A toothed belt brings the torch axis's drive to a small shaft in a robot's wrist. This pulley takes it from a 20-tooth pulley at 2.5 : 1.

Distances count outward from the outer face of the shaft's bearing.

- Shaft: 9.99 mm, ends at 16; key 3 × 3 × 14, centred at 8 and standing 1.2 mm proud; a flat for an M4 set screw at 8.5, a quarter turn from the key.
- Bearing 10 × 26 × 8: only its inner ring may be touched.
- Belt: HTD 5M, 12 mm wide, running from 2 to 14. The driving pulley guides its inner edge but not its outer one.
- A rough cast cover lies at 20.
- Peak torque 7 N m, up to about 600 rpm, reversing all day.
- Needed: 400 a year.

Fifty teeth of 5 mm pitch give a rim of 78.4 mm. In 6061 the wheel stays light, and the key decides whether that is strong enough: 7/0.005 = 1.4 kN on 1.2 × 11 mm is 106 MPa, well below the alloy's yield.

The tooth face is 14 mm wide, 1 mm more than the belt on each side. A single flange, 1 mm thick, stands at the outer end, where the driving pulley gives no guidance. It ends at 16 mm, 4 mm from the cover. At the inner end a 14 mm nose touches only the bearing's inner ring.

The set screw merely stops sliding. It is reached through a 4.5 mm hole from the rim, so no hub has to stick out. Hub, bore and tips are turned in one chucking, the grooves milled and the keyway broached.

The part in CadQuery (millimetres):

```python
"""Input pulley. z counts outward from the middle of the wrist; the bearing's outer face, from which the brief counts, lies at z = 89."""

import math
import cadquery as cq

CLEAR = {3: 3.4, 4: 4.5, 5: 5.5, 6: 6.6, 8: 9, 10: 11}
BELT_PITCH = 5
BELT_WIDER = 12
GROOVE, GROOVE_DEEP, GROOVE_TIP = 3.05, 2.1, 0.5  # as wide as the belt's tooth, so without play; the tips are rounded for its root fillets
J6_SECOND_TEETH = (20, 50)
BELT_Y = {"J5": 86, "J6 first": 80, "J6 second": 91}
SMALL_BEARING = (10, 26, 8)
TRUNNION_Y = (55, 58, 66, 74, 89)
INPUT_END = 105
SMALL_KEY, KEY_WAY = 3, 1.4  # DIN 6885 key 3 x 3: width, depth in hub


def polar(radius, angle):
    return radius * math.cos(math.radians(angle)), radius * math.sin(math.radians(angle))


def rotated(p, angle):
    return polar(math.hypot(p.x, p.y), math.degrees(math.atan2(p.y, p.x)) + angle)


def pulley_size(teeth):
    return round(teeth * BELT_PITCH / math.pi - 1.14, 1)


def groove_centres(teeth):
    """The centres of a groove's round floor, on the first axis, and of the tip radius that joins it to the rim."""
    rim = pulley_size(teeth) / 2
    floor, tip, apart = rim - GROOVE_DEEP + GROOVE / 2, rim - GROOVE_TIP, GROOVE / 2 + GROOVE_TIP
    along = (floor ** 2 + tip ** 2 - apart ** 2) / (2 * floor)
    return cq.Vector(floor, 0), cq.Vector(along, math.sqrt(tip ** 2 - along ** 2))


def toothed(teeth, start, end):
    """The toothed rim, as a solid disc."""
    (floor, tip), rim = groove_centres(teeth), pulley_size(teeth) / 2
    inward, outward = (floor - tip).normalized(), tip.normalized()
    rising = [tip + way.normalized() * GROOVE_TIP for way in (inward, inward + outward, outward)]
    falling = [cq.Vector(p.x, -p.y) for p in rising[::-1]]
    step = 360 / teeth
    profile = cq.Workplane("XY", origin=(0, 0, start)).moveTo(*rotated(falling[0], step / 2))
    for k in range(teeth):
        angle = step * (k + 0.5)
        profile = (
            profile
            .threePointArc(rotated(falling[1], angle), rotated(falling[2], angle))
            .threePointArc(polar(floor.x - GROOVE / 2, angle), rotated(rising[0], angle))
            .threePointArc(rotated(rising[1], angle), rotated(rising[2], angle))
            .threePointArc(polar(rim, angle + step / 2), rotated(falling[0], angle + step))
        )
    return profile.close().extrude(end - start)


INPUT_TIP = pulley_size(J6_SECOND_TEETH[1])
INPUT_TEETH, INNER_SHOULDER = (BELT_Y["J6 second"] - 1, BELT_Y["J6 second"] + BELT_WIDER + 1), 14  # the second bears on an inner ring alone
SCREW, SCREW_Y, SCREW_LONG = 4, 12, 8
SCREW_Z = sum(INPUT_TEETH) / 2 + 0.5
KEY_ROOF = SMALL_BEARING[0] / 2 + KEY_WAY

shoulder = (
    cq.Workplane("XY", origin=(0, 0, TRUNNION_Y[4]))
    .circle(INNER_SHOULDER / 2)
    .extrude(INPUT_TEETH[0] - TRUNNION_Y[4])
)
flange = (
    cq.Workplane("XY", origin=(0, 0, INPUT_TEETH[1]))
    .circle(INPUT_TIP / 2 + 2)
    .extrude(INPUT_END - INPUT_TEETH[1])
)
bore = (
    cq.Workplane("XY", origin=(0, 0, TRUNNION_Y[4]))
    .circle(SMALL_BEARING[0] / 2)
    .extrude(INPUT_END - TRUNNION_Y[4])
)
keyway = (
    cq.Workplane("XY")
    .box(KEY_ROOF, SMALL_KEY, INPUT_END - TRUNNION_Y[4], centered=(False, True, False))
    .translate((0, 0, TRUNNION_Y[4]))
)

# the set screw's thread, and the way to it through the rim with the drill's point
screw = cq.Workplane("XZ", origin=(0, SCREW_Y, SCREW_Z)).circle(SCREW / 2).extrude(SCREW_LONG)
access = (
    cq.Workplane("XY", origin=(0, 0, SCREW_Z))
    .polyline([
        (0, INPUT_TIP / 2),
        (CLEAR[SCREW] / 2, INPUT_TIP / 2),
        (CLEAR[SCREW] / 2, SCREW_Y),
        (0, SCREW_Y - 0.3 * CLEAR[SCREW]),
    ])
    .close()
    .revolve(360, (0, 0, 0), (0, 1, 0))
)

result = (
    toothed(J6_SECOND_TEETH[1], *INPUT_TEETH)
    .union(shoulder)
    .union(flange)
    .cut(bore)
    .faces("<Z or >Z")
    .edges(cq.selectors.RadiusNthSelector(0))
    .chamfer(0.3)
    .cut(keyway)
    .cut(access)
    .cut(screw)
)
```
